An M5 steel stud runs through a laminated transformer yoke and its clamps. If it touched them it could close a loop round the flux and heat up. Please design the insulation along the stud. The voltage is only a few volts.

Measure from the inner face of the front insulating washer. The rear washer's inner face is 159 mm away when the stack is new, and may come up to 1.5 mm closer as the stack settles. The nuts' force must always reach the stack. The first and last 19.5 mm lie in spacers with an 8 mm bore; between them the holes are 8.5 mm. About 24 mm from each end, the edge of a 1 mm steel plate can press sideways with up to 420 N.

The whole is varnished and baked at up to 170 °C. Each transformer has six, so we need 3,600 a year.

With so low a voltage, strength and fit set the wall. The stud needs a bore just over 5 mm and the spacers allow less than 8 mm outside. I take a tube of 7.5 mm with a 1.2 mm wall. Its 5.1 mm bore slides over the stud, and 0.5 mm on the diameter is left in the spacers.

The length is 157 mm, 2 mm short of the space between the washers. After 1.5 mm of settling, 0.5 mm is still free, so the nuts press the stack and never the tube.

Filament-wound glass fibre bears the bake and resists the plate's edge. There the pressure is 420 / (7.5 × 1) = 56 MPa, with the stud backing the wall; that is to be tested. Tube sawn to length needs no other work.

The model, in OpenSCAD:

```openscad
// Yoke tube.

$fn = 96;

STACK = 110;
CLAMP_T = 3;
LINER_T = 1;
TIE_T = 1;
TIE_Y = STACK / 2 + TIE_T;
WEB_Y = TIE_Y + LINER_T;
INSIDE_Y = WEB_Y + CLAMP_T;
SQUEEZE = 2;  // tubes are this much short, so that the nuts still press a stack that has settled
YOKE_TUBE_D = 7.5;
YOKE_TUBE_WALL = 1.2;
SPACER_L = 19.5;
d = YOKE_TUBE_D;
wall = YOKE_TUBE_WALL;
length = 2 * (INSIDE_Y + SPACER_L) - SQUEEZE;
eps = 0.01;

difference() {
    cylinder(h = length, d = d);
    translate([0, 0, -eps])
        cylinder(h = length + 2 * eps, r = d / 2 - wall);
}
```
